This is the last gear of a small servo, and it carries the user's arm. Heights are from the top face of the lower bearing.

- Lower bearing: 3 mm bore, 3 mm wide. Upper bearing: 6 mm bore, from 8.45 to 10.95. The case lifts off upward, by hand.
- Driven by a 12-tooth pinion, module 0.3, shift +0.5, 6.6 mm away, with teeth from 5.15 to 8.1. The pinion's own wheel, of radius 4.41, lies below them from 3.45 to 5.15, and so comes within 2.19 mm of our axis.
- The arm needs a 25-tooth spline, 5.9 mm over the tips, above 11.6, and an M3 screw.
- A sensor blade, 1.5 mm thick at its sprung crest, rises from below to -3.2.
- Fixed stop faces, 180 degrees apart and facing away from the pinion, reach inward to radius 3.55, up to 5.1. A wall of radius 4.25 surrounds the space between them.
- Stall torque 0.74 N m, with a 74 N side pull at 14.3.
- Our hobs cut nothing below module 0.3.
- Make 30,000 a year.

The spline is finer than any hob we have, and a lug and a slot are wanted too. Moulding the whole part from steel powder gives all of them in one piece. The 16MnCr5 is then case-hardened at the wheel and lug, while the arm's thread stays soft.

Centres of 6.6 mm and a 12-tooth pinion fix the wheel at 32 teeth, with a shift of -0.5 to match. At stall the teeth carry 0.74 / 0.0048 = 154 N, so the face is 2.75 mm, nearly the pinion's full length.

The journals are 0.005 mm under the bearing bores, a push fit, so the case comes off by hand. Moulding holds only about 0.02 mm on 6 mm, so both journals are moulded with stock and ground to size after hardening. A shoulder and a collar between the bearings leave 0.15 mm of float.

Under the wheel, a lug 1.5 mm wide reaches radius 4.15: far enough to meet the stops and 0.1 mm short of the wall. The 1.4 mm slot squeezes the blade, and its flared mouth guides it in. The M3 hole is blind, with 6 mm of thread.

The part in build123d (millimetres):

```python
"""Output gear.

The part's z = 0 is its lower end, 4.5 mm below the top face of the lower bearing.
The constants in _Z, and the bearings' z, count from the servo's underside, 15.9 mm below that face.
"""

import math
from collections import namedtuple
from build123d import *

HEIGHT = 27.5
DRAFT = 0.5
DECK_Z = 15.9
STEP = 0.4
Gear = namedtuple("Gear", "module teeth shift backlash angle", defaults=(0, 20))
OUTPUT_WHEEL = Gear(0.3, 32, -0.5, 0.025)
PUSH_PLAY = 0.005
BREAK = 0.1
LEAD_IN = 0.3
SPLINE, SPLINE_D, SPLINE_TOP_Z = Gear(0.22, 25, 0, 0.01, 30), 5.9, 31.2
SPLINE_CHAMFER_W, SPLINE_CHAMFER_H = 0.4, 0.2
ARM_SCREW_D, ARM_SCREW_PITCH, COUNTERSINK_D = 3, 0.5, 3.5
ARM_THREAD_L, ARM_DRILL_L, DRILL_POINT = 6, 7.5, 140
OUTPUT_GEAR_Z, OUTPUT_FACE, OUTPUT_FLOAT = 21.25, 2.75, 0.15
SHANK_D, COLLAR_D, OUTPUT_END_Z = 3.8, 6.8, 11.4
DRIVE_SLOT_W, DRIVE_SLOT_DEPTH = 1.4, 1.5  # for the potentiometer's blade
OUTPUT_CHAMFER = 0.3
LUG_W, LUG_R, LUG_Z = 1.5, 4.15, 16.1  # the stop lug under the wheel
Bearing = namedtuple("Bearing", "bore outside width ring z")
UPPER_BEARING = Bearing(6, 10, 2.5, 0.5, 24.35)
LOWER_BEARING = Bearing(3, 7, 3, 0.65, DECK_Z - 3)
UPPER_SEAT_Z, COLLAR_Z = UPPER_BEARING.z + UPPER_BEARING.width, UPPER_BEARING.z - OUTPUT_FLOAT


def level(z):
    return Plane.XY.offset(z)


def lean(height):
    """How far a drafted wall moves over a height."""
    return height * math.tan(math.radians(DRAFT))


def drafted(outline, from_z, to_z, angle=DRAFT):
    """An outline drawn up or down from one level to another, narrowing by the draft."""
    way = (0, 0, math.copysign(1, to_z - from_z))
    with BuildPart(mode=Mode.PRIVATE) as prisms:
        for face in (level(from_z) * outline).faces():
            with BuildPart() as prism:
                extrude(face, abs(to_z - from_z), way)
                draft(prism.faces().filter_by(Plane.XY, reverse=True), Plane((0, 0, from_z), z_dir=way), angle)
    return prisms.part


def polar(radius, degrees):
    return radius * math.cos(math.radians(degrees)), radius * math.sin(math.radians(degrees))


def tip_d(gear):
    return gear.module * (gear.teeth + 2 + 2 * gear.shift)


def root_d(gear):
    return gear.module * (gear.teeth - 2.5 + 2 * gear.shift)


def base_r(gear):
    return gear.module * gear.teeth / 2 * math.cos(math.radians(gear.angle))


def half_tooth(gear, radius):
    """Half the angle that an involute tooth fills at a radius."""
    pressure, here = math.radians(gear.angle), math.acos(min(base_r(gear) / radius, 1))
    at_pitch = (math.pi / 2 + 2 * gear.shift * math.tan(pressure) - gear.backlash / gear.module) / gear.teeth
    return math.degrees(at_pitch + math.tan(pressure) - pressure - math.tan(here) + here)


def gear_outline(gear):
    """Involute teeth with round roots, the first tooth on +x."""
    pitch, tip, root = 360 / gear.teeth, tip_d(gear) / 2, root_d(gear) / 2
    foot = root + gear.module * (0.2 if gear.angle == 20 else 0.08)
    start = max(foot, base_r(gear))
    radii = [start + (tip - start) * (k / 4) ** 1.5 for k in range(5)]
    with BuildSketch(mode=Mode.PRIVATE) as outline:
        with BuildLine():
            for middle in (k * pitch for k in range(gear.teeth)):
                rising, falling = ([polar(r, middle + side * half_tooth(gear, r)) for r in radii] for side in (-1, 1))
                half = half_tooth(gear, foot)
                if start > foot:
                    Line(polar(foot, middle - half), rising[0])
                    Line(polar(foot, middle + half), falling[0])
                Spline(*rising)
                ThreePointArc(rising[-1], polar(tip, middle), falling[-1])
                Spline(*falling)
                ThreePointArc(polar(foot, middle + half), polar(root, middle + pitch / 2), polar(foot, middle + pitch - half))
        make_face()
    return outline.sketch


def point_length(diameter):
    return diameter / 2 / math.tan(math.radians(DRILL_POINT / 2))


def drilled(diameter, depth):
    """A blind hole down from z = 0, with the drill's point."""
    with BuildPart(mode=Mode.PRIVATE) as hole:
        with BuildSketch(Plane.XZ):
            Polygon((0, 0), (0, -depth - point_length(diameter)), (diameter / 2, -depth), (diameter / 2, 0), align=None)
        revolve(axis=Axis.Z)
    return hole.part


def output_profile():
    """Radius and height of the output's round outline, from its lower end."""
    gear_top, tip = OUTPUT_GEAR_Z + OUTPUT_FACE, tip_d(OUTPUT_WHEEL) / 2
    stub, journal = ((bearing.bore - PUSH_PLAY) / 2 for bearing in (LOWER_BEARING, UPPER_BEARING))
    corners = [
        (stub - OUTPUT_CHAMFER / 2, OUTPUT_END_Z), (stub, OUTPUT_END_Z + OUTPUT_CHAMFER), (stub, DECK_Z),
        (SHANK_D / 2, DECK_Z), (SHANK_D / 2 + lean(OUTPUT_GEAR_Z - DECK_Z), OUTPUT_GEAR_Z),
        (tip + BREAK, OUTPUT_GEAR_Z), (tip + BREAK, gear_top),
        (COLLAR_D / 2, gear_top), (COLLAR_D / 2, COLLAR_Z), (journal, COLLAR_Z), (journal, UPPER_SEAT_Z),
        (SPLINE_D / 2, UPPER_SEAT_Z + BREAK), (SPLINE_D / 2, SPLINE_TOP_Z - SPLINE_CHAMFER_H), (SPLINE_D / 2 - SPLINE_CHAMFER_W, SPLINE_TOP_Z),
    ]
    return [(r, z - OUTPUT_END_Z) for r, z in corners]


def output_blank(profile):
    """The output as it is moulded, but with its journals drawn at their ground size: its teeth, the stop lug and the drive slot."""
    top, wheel_z = profile[-1][1], OUTPUT_GEAR_Z - OUTPUT_END_Z
    with BuildPart(mode=Mode.PRIVATE) as blank:
        with BuildSketch(Plane.XZ):
            Polygon((0, 0), *profile, (0, top), align=None)
        revolve(axis=Axis.Z)
        for gear, low, high in ((OUTPUT_WHEEL, wheel_z, wheel_z + OUTPUT_FACE), (SPLINE, HEIGHT - STEP - OUTPUT_END_Z, top)):
            with BuildSketch(level(low)):
                Circle(tip_d(gear))
                add(gear_outline(gear), mode=Mode.SUBTRACT)
            extrude(amount=high - low, mode=Mode.SUBTRACT)
        with BuildSketch(mode=Mode.PRIVATE) as lug:
            Rectangle(2 * LUG_R, LUG_W, align=(Align.MAX, Align.CENTER))
            Circle(LUG_R, mode=Mode.INTERSECT)
        add(drafted(lug.sketch, wheel_z, LUG_Z - OUTPUT_END_Z))
        half = DRIVE_SLOT_W / 2
        with BuildSketch(Plane.YZ):  # drive slot with a flared mouth
            Polygon((0, 0), (half + 2 * BREAK, 0), (half, LEAD_IN), (half, DRIVE_SLOT_DEPTH), (0, DRIVE_SLOT_DEPTH), align=None)
            mirror(about=Plane.YZ)
        extrude(amount=SHANK_D, both=True, mode=Mode.SUBTRACT)
    return blank.part


arm_hole = drilled(ARM_SCREW_D - ARM_SCREW_PITCH, ARM_DRILL_L)
with BuildPart() as output:
    add(output_blank(output_profile()))
    with Locations((0, 0, SPLINE_TOP_Z - OUTPUT_END_Z)):
        CounterSinkHole(ARM_SCREW_D / 2, COUNTERSINK_D / 2, ARM_THREAD_L, 90)
        add(arm_hole, mode=Mode.SUBTRACT)

result = output.part
```
